Four legs join a spraying drone's hub to its two skids. Each leans 15 degrees from the vertical. Lengths run along the leg from its lower end.
- Below, it stands on a seat in a clamp with a 20.25 mm bore. The skid's axis is 12 mm below that seat.
- Above, it meets a seat at 596.1 mm, in a clamp with a 20.05 mm bore that begins at 558 mm.
- A bracket with a 20.05 mm bore slides up it to about 344 mm and carries part of the tank.
- The clamps close onto any tube from 19.92 to 20 mm.
- In a hard landing the ground pushes up at the skid with 550 N. The leg must spring back straight.
- Every gram counts.
- It is splashed with farm chemicals.
- Yearly need: 1,200.

The landing decides this part. The ground's 550 N acts 570 mm down the leaning leg from the upper clamp's mouth, a sideways lever of 570 x sin 15° = 148 mm. That bends the leg with 81 N m, if the tank's bracket gives no help.

A 20 x 1 mm tube has a section modulus of 270 mm³, so the stress is 300 MPa. 6061-T6 yields near 275 MPa and would stay bent. 7075-T6 yields near 500 MPa and springs back, at practically the same mass of about 100 g.

The piece is sawn to 596.1 mm, so that both ends stand on their seats, and is then anodised. It has no holes: the clamps grip it plain, which leaves the thin wall whole where it bends most.

The model, in build123d:

```python
"""Leg."""

import math
from build123d import *

PLATE = 3
HUB_FLOOR = 620
LEG_D = 20
LEG_WALL = 1
SPLAY = 15
SKID_Z = 20
TEE_SEAT = 12
SOCKET_SEAT = 10
LEG_SPAN = (HUB_FLOOR - PLATE - SKID_Z) / math.cos(math.radians(SPLAY))
LEG_L = LEG_SPAN - TEE_SEAT - SOCKET_SEAT
CUT = Mode.SUBTRACT
d = LEG_D
bore = LEG_D - 2 * LEG_WALL
length = LEG_L

with BuildPart() as piece:
    with BuildSketch():
        Circle(d / 2)
        Circle(bore / 2, mode=CUT)
    extrude(amount=length)

result = piece.part
```
